When a heavy rack switch is drawn forward, its rear wants to lift. A strip on each side wall catches under a lip on the rail.

- Quantity: 4,000 a year, one part for both sides.
- Datum: middle of the switch (x), its lower edge (z), its face (y), in mm.
- Posts on the wall end at x = 219.8, with M3 threads at y = 300 and 630, z = 30 and 46.
- The screws at y = 300 also hold a spring latch, 0.6 thick, on the strip's outer face. It covers y = 292 to 410 and z = 26 to 50, and needs a flat web there.
- Nearest chassis surfaces: x = 219 at the rear, and x = 219.65 at two screw heads, 5.7 across, at y = 144 and 154, z = 17.5.
- Rail: inner face x = 223.5. Its lip's underside is at z = 65, reaches in to x = 218.8, and has an inner bend of radius 1.5.
- Clamp screw heads stand on the rail to x = 221.3, at z = 16.2 to 23.8 and 53.2 to 60.8.
- A shelf below reaches z = 10.5.
- Run from y = 132 to 798.
- Lift: 40 N at the rear end of the top edge.

The strip has one section over 666 mm, so it is roll-formed from 1 mm galvanised steel, with its holes punched first. The zinc is already on the sheet, which suits a sliding part.

Its web is 53 mm high and lies on the posts, with its outer face at x = 220.8, 0.5 mm inside the clamp heads. The top lip runs 0.5 mm below the rail's lip, so it slides freely until the switch starts to tip. Above z = 50.5 the web steps 0.7 mm inward, which widens the top lip from 2.9 to 3.6 mm.

The top lip ends at x = 222.7, 0.6 mm short of the bottom one; if it were as long, it would meet the rail lip's inner bend. The bottom lip stops 0.2 mm from the rail and stiffens the lower edge. Upright, the web carries 40 N over the 168 mm behind the last screws with ease. The hole pattern is symmetrical along the length, so the strip turned end for end fits the other side.

CAD program (FreeCAD, mm):

```python
"""Slide strip; x and z are the brief's, y is measured from the strip's middle, 465 behind the face."""

import math

import FreeCAD as App
import Part
from FreeCAD import Vector

SIDES = (-1, 1)
M3_CLEAR = 3.4
WIDTH = 438
REAR = 800
SKIN = 1.0
STEEL = 1.2
WALL_OUT = WIDTH / 2 - SKIN
WALL_IN = WALL_OUT - STEEL
OPENING = 450
RAIL_T = 1.5
RAIL_IN = OPENING / 2 - RAIL_T
STRIP_Z, STRIP_H, STRIP_STEP, STRIP_RAMP = 38, 53, 0.7, (50.5, 58)  # above the ramp its web steps in toward the chassis
STRIP_Y, STRIP_POST, LATCH_Y = (132, REAR - 2), 3, 300
STRIP_X = WALL_IN + STRIP_POST
STRIP_SCREWS = [(y, s * 8) for y in (LATCH_Y, 630) for s in SIDES]


def about(middle, size):
    return middle - size / 2, middle + size / 2


STRIP_POSTS = [(y, STRIP_Z + z) for y, z in STRIP_SCREWS]

middle, (low, top), tips, upper = sum(STRIP_Y) / 2, about(STRIP_Z, STRIP_H), RAIL_IN - 0.2, STRIP_X - STRIP_STEP
section = [(tips - 0.6, top), (upper, top), (upper, STRIP_RAMP[1]), (STRIP_X, STRIP_RAMP[0]), (STRIP_X, low), (tips, low)]

# the other face of the sheet, with its corners mitred at the ramp
miter = SKIN * math.tan(math.atan2(STRIP_STEP, STRIP_RAMP[1] - STRIP_RAMP[0]) / 2)
other = [
    (tips - 0.6, top - SKIN),
    (upper + SKIN, top - SKIN),
    (upper + SKIN, STRIP_RAMP[1] + miter),
    (STRIP_X + SKIN, STRIP_RAMP[0] + miter),
    (STRIP_X + SKIN, low + SKIN),
    (tips, low + SKIN),
]

profile = Part.makePolygon([Vector(x, STRIP_Y[1] - middle, z) for x, z in section + other[::-1] + section[:1]])
strip = Part.Face(profile).extrude(Vector(0, STRIP_Y[0] - STRIP_Y[1], 0))

# bends: SKIN inside, twice that outside; the foot of the ramp bends the other way
outside = [section[1], section[2], other[3], section[4]]
inside = [other[1], other[2], section[3], other[4]]
for corners, r in ((outside, 2 * SKIN), (inside, SKIN)):
    centres = [Vector(x, 0, z) for x, z in corners]
    edges = [e for e in strip.Edges if any((e.CenterOfMass - c).Length < 1e-3 for c in centres)]
    strip = strip.makeFillet(r, edges)

holes = [
    Part.makeCylinder(M3_CLEAR / 2, tips - STRIP_X, Vector(STRIP_X, y - middle, z), Vector(1, 0, 0))
    for y, z in STRIP_POSTS
]

result = strip.cut(holes)
Part.show(result)
```
